In each wheel drive of a toy robot, one shaft unit also serves as slip clutch. Your part is its core and its output pinion.

All positions run along the axis from the unit's inner end. The unit turns on a fixed 2 mm pin in a bay from -0.2 to 13.2. A ratchet disc fills 0 to 2. Its hole is a 3.64 mm square with corners cut to 4.24 mm diameter, countersunk to 4.8 mm over 0.6 at the inner face. It must turn with your part and not come off. A nylon gear with a 4.35 mm bore runs loose from 2 to 4.2 and lifts by 0.6. A spring, 5.8 mm outside and 4.6 inside, starts at 3.3 and needs a seat at 8.1; it presses with up to 6.9 N. The driven acetal gear has 34 teeth of module 0.5, shifted by -0.3, from 9.9 to 12.4, with its axis 11.05 mm away. Keep 0.6 clear beside it. Ratio 3.4:1, torque up to 31 mN m, greased. 120,000 a year.

The ratio gives 10 teeth. With so few, the roots would be undercut, so I shift the profile out by 0.3 module, which the mating gear's shift balances. A rack cutter would ask for 0.42, but these teeth are moulded, and the mating gear's shortened tips touch them no deeper than the base circle. The teeth run from 9.2 to 13 mm and overlap the driven gear at both ends.

A flange of 6.4 mm, from 8.1 to 9.2, seats the spring. Below it a 4.2 mm sleeve carries spring and loose gear, and ends in a 3.58 mm square that turns the ratchet. The square is moulded a little longer and hot-staked into the countersink, so no extra fastener has to hold the 6.9 N.

Nylon stakes well and runs on the acetal gear without like rubbing on like. The loose gear is nylon too, but it turns on the sleeve only while the clutch slips, and in grease. The bore is 2.1 mm in the middle and widens to both ends, because two mould pins meet there. The mould parts at the flange, the widest place.

The part in OpenSCAD (millimetres):

```openscad
// Idler pinion.

$fn = 96;
eps = 0.01;

PRESSURE_ANGLE = 20;
DRAFT = 0.6;
FINE_MODULE = 0.5;
SHIFT = 0.3;  // profile shift, in modules
PINION_TEETH = 10;
PIN_BORE = 2.1;
GEAR_BAY = [20.3, 33.7];  // between the walls that carry the pin, from the robot's middle; the part's own z = 0 is the unit's inner end
GEAR_ROOM = 0.6;
FINAL_FACE = 2.5;
FINAL_GEAR_X = GEAR_BAY[1] - 0.2 - GEAR_ROOM - FINAL_FACE;  // clear of the bay's drafted wall
SPRING_L = 4.8;
IDLER_SLEEVE_D = 4.2;
IDLER_SQUARE = 3.6;
IDLER_FACE = 2.2;
RATCHET_L = 2;
SPRING_SEAT = 0.9;

PINION_HUB_D = 6.4;
BAY_L = GEAR_BAY[1] - GEAR_BAY[0] - 0.4;  // length of a gear that fills the bay
BAY_X = GEAR_BAY[0] + 0.2;
IDLER_SPRING_Z = RATCHET_L + IDLER_FACE - SPRING_SEAT;
IDLER_FLANGE = [IDLER_SPRING_Z + SPRING_L, FINAL_GEAR_X - GEAR_ROOM - 0.1 - BAY_X];
IDLER_FLARE = [IDLER_SLEEVE_D + 0.6, 0.6];  // diameter and depth

function polar(radius, angle) = radius * [cos(angle), sin(angle)];
function involute(angle) = tan(angle) * 180 / PI - angle;

// Points on the arc from a through b to c, less than half a turn.
function arc(a, b, c, steps = 12) =
    let (
        u = b - a,
        v = c - a,
        centre = a + [v.y * (u * u) - u.y * (v * v), u.x * (v * v) - v.x * (u * u)]
            / (2 * (u.x * v.y - u.y * v.x)),
        p = a - centre,
        q = c - centre,
        r = norm(p),
        start = atan2(p.y, p.x),
        sweep = atan2(p.x * q.y - p.y * q.x, p * q)
    )
    [for (i = [0 : steps]) centre + polar(r, start + sweep * i / steps)];

// A round boss from z0 down to z1, narrowing by the draft to d at its tip.
module boss(d, z0, z1) {
    translate([0, 0, z1])
        cylinder(h = z0 - z1, r1 = d / 2, r2 = d / 2 + (z0 - z1) * tan(DRAFT));
}

// A gear's outline with involute flanks; a tooth points along x.
module pinion(m, teeth = PINION_TEETH, shift = SHIFT, addendum = 0.85) {
    backlash = 0.04 * m;
    pitch = m * teeth / 2;
    base = pitch * cos(PRESSURE_ANGLE);
    root = pitch - m * (1.25 - shift);
    tip = pitch + m * (addendum + shift);
    half = (90 + (2 * shift * tan(PRESSURE_ANGLE) - backlash / m) * 180 / PI) / teeth
        + involute(PRESSURE_ANGLE);
    middle = (base + tip) / 2;
    middle_half = half - involute(acos(base / middle));
    tip_half = half - involute(acos(base / tip));
    step = 360 / teeth;
    steps = 8;

    polygon([
        for (k = [0 : teeth - 1])
            let (at = k * step)
            each concat(
                [polar(root, at - half)],
                arc(polar(base, at - half), polar(middle, at - middle_half), polar(tip, at - tip_half)),
                [for (i = [1 : steps - 1]) polar(tip, at + tip_half * (2 * i / steps - 1))],
                arc(polar(tip, at + tip_half), polar(middle, at + middle_half), polar(base, at + half)),
                [for (i = [0 : steps - 1]) polar(root, at + half + (step - 2 * half) * i / steps)]
            )
    ]);
}

module idler_square(play) {
    intersection() {
        circle(d = IDLER_SLEEVE_D + play);
        square(IDLER_SQUARE + play, center = true);
    }
}

// The pin's bore, drafted from both ends to its narrowest in the middle.
module pin_bore() {
    mouth = PIN_BORE / 2 + (BAY_L / 2 + eps) * tan(DRAFT);
    rotate_extrude()
        polygon([
            [0, -eps],
            [mouth, -eps],
            [PIN_BORE / 2, BAY_L / 2],
            [mouth, BAY_L + eps],
            [0, BAY_L + eps]
        ]);
}

difference() {
    union() {
        translate([0, 0, IDLER_FLANGE[1] - eps])
            linear_extrude(height = BAY_L - IDLER_FLANGE[1] + eps)
                pinion(FINE_MODULE);
        boss(PINION_HUB_D, IDLER_FLANGE[1], IDLER_FLANGE[0]);
        boss(IDLER_SLEEVE_D, IDLER_FLANGE[0] + eps, RATCHET_L);
        linear_extrude(height = RATCHET_L + eps)
            idler_square(-0.02);
        cylinder(h = IDLER_FLARE[1], r1 = IDLER_FLARE[0] / 2, r2 = IDLER_FLARE[0] / 2 - IDLER_FLARE[1]);
    }
    pin_bore();
}
```
